Holds a polymer liner under one corner of a carriage that slides on two rails. The datum is the rail bead's axis at mid-length. "Inward" means toward the other rail, and left and right are seen from the front with inward down.
- Liner: 12.97 mm outside, 29 mm long, open on the side of the rail's neck.
- Rail: 9.94 mm bead. Its 4.5 mm neck leaves at 45 degrees, inward and back, to a foot whose front is 3.5 mm behind the axis.
- Fixed ties lie 9 mm behind the axis.
- Carriage plate: flat, 9 mm in front. Two 4 mm dowels stand out 3.6 mm, one on the axis and one 8 mm right and 10 mm outward. An M6 screw comes through 8 mm left and 10 mm outward.
- The axis dowel must also keep the liner from turning.
- Load: 120 N. 600 a year.

The section is the same over the whole length, mouth included, so I extrude it in 6063 and saw it to 29 mm. Milling then adds only the holes.

The bore comes out of the die at 12 mm, is bored to 12.8 mm and then reamed to 13 mm for the liner. The mouth is 6.4 mm wide, 0.95 mm clear of the neck on each side. Behind, the housing ends 8 mm from the axis, 1 mm short of the ties, and the part over the rail's foot also clears it by 1 mm.

The front wall is 2.5 mm thick at the bore. The axis dowel passes right through it and reaches 1.1 mm into the liner, so one pin both locates the housing and keys the liner. With the second dowel it squares the bore to the plate. Both holes are 4.03 mm, which leaves room for the anodised coat. The M6 thread runs through the full 17 mm.

The part in CadQuery (millimetres):

```python
"""Left housing."""

from math import sqrt
import cadquery as cq

PITCH_NONE = None
LEAD_IN = 0.3
SLIP = 0.03  # play of pilots and spigots
DOWEL_D, DOWEL_LENGTH = 4, 10  # ISO 2338, pressed into one piece and sliding in the other

RAIL_SPACING = 120
FOOT_T = 5.5
RAIL_BASE = 9
CARRIAGE_H = 153
HOUSING_LENGTH, HOUSING_TOP, HOUSING_BOTTOM, HOUSING_IN, HOUSING_MOUTH = 29, 9, 8, 9.5, 6.4  # from the bead's axis
HOUSING_OUT = (CARRIAGE_H - RAIL_SPACING) / 2
HOUSING_SCREW_D = 6
HOUSING_SCREW_SPACING = 16
HOUSING_SCREW_OUT = 10
HOUSING_BORE_D = 13  # as reamed
PIN_OUT = 3.6
HOUSING_DOWEL_D = DOWEL_D + SLIP  # the housing's holes are anodised with it, and have room for the coat


def housing_section():
    """The housing's extruded section (y, z); its mouth faces the rail's neck."""
    side, toe = HOUSING_MOUTH / sqrt(2), RAIL_BASE - FOOT_T - 1
    corners = [(-HOUSING_TOP, -HOUSING_IN), (toe, -HOUSING_IN), (toe, -side - toe), (-side / 2, -side / 2), (side / 2, side / 2), (side + toe, -toe), (HOUSING_BOTTOM, -toe), (HOUSING_BOTTOM, HOUSING_OUT), (-HOUSING_TOP, HOUSING_OUT)]
    return cq.Workplane("YZ").polyline(corners).close()


def front(x, z):
    """A workplane on the front face, with its origin at x, z."""
    return cq.Workplane("XZ", origin=(x, -HOUSING_TOP, z))


def dowel_hole(x, z, depth):
    """A reamed hole in the front face, with the drilling before the reamer."""
    drilled = front(x, z).circle(round(HOUSING_DOWEL_D - 0.2, 1) / 2).extrude(-(depth + 1))
    return drilled.union(front(x, z).circle(HOUSING_DOWEL_D / 2).extrude(-depth))


hand = -1

housing = (
    housing_section()
    .extrude(HOUSING_LENGTH / 2, both=True)
    .edges("|X")
    .edges(cq.selectors.NearestToPointSelector((0, HOUSING_BOTTOM, -(RAIL_BASE - FOOT_T - 1))))
    .fillet(0.4)
    .edges("|X")
    .edges(cq.selectors.NearestToPointSelector((0, HOUSING_BOTTOM, HOUSING_OUT)))
    .fillet(1)
    .edges("|X and (<Y or <Z)")
    .fillet(0.5)
)

# the bore, with a lead-in at each mouth
end, bore_r = HOUSING_LENGTH / 2, HOUSING_BORE_D / 2
bore = (
    cq.Workplane("XY")
    .polyline([(-end, 0), (-end, bore_r + LEAD_IN), (-end + LEAD_IN, bore_r), (end - LEAD_IN, bore_r), (end, bore_r + LEAD_IN), (end, 0)])
    .close()
    .revolve(360, (0, 0, 0), (1, 0, 0))
)
thread = front(hand * HOUSING_SCREW_SPACING / 2, HOUSING_SCREW_OUT).circle(HOUSING_SCREW_D / 2).extrude(-(HOUSING_TOP + HOUSING_BOTTOM))

housing = (
    housing.cut(bore)
    .cut(thread)
    .cut(dowel_hole(-hand * HOUSING_SCREW_SPACING / 2, HOUSING_SCREW_OUT, DOWEL_LENGTH / 2 + 0.5))
    .cut(dowel_hole(0, 0, PIN_OUT))
)

# lead-ins of the dowel holes
result = housing.faces("<Y").edges(cq.selectors.RadiusNthSelector(0)).chamfer(LEAD_IN)
```
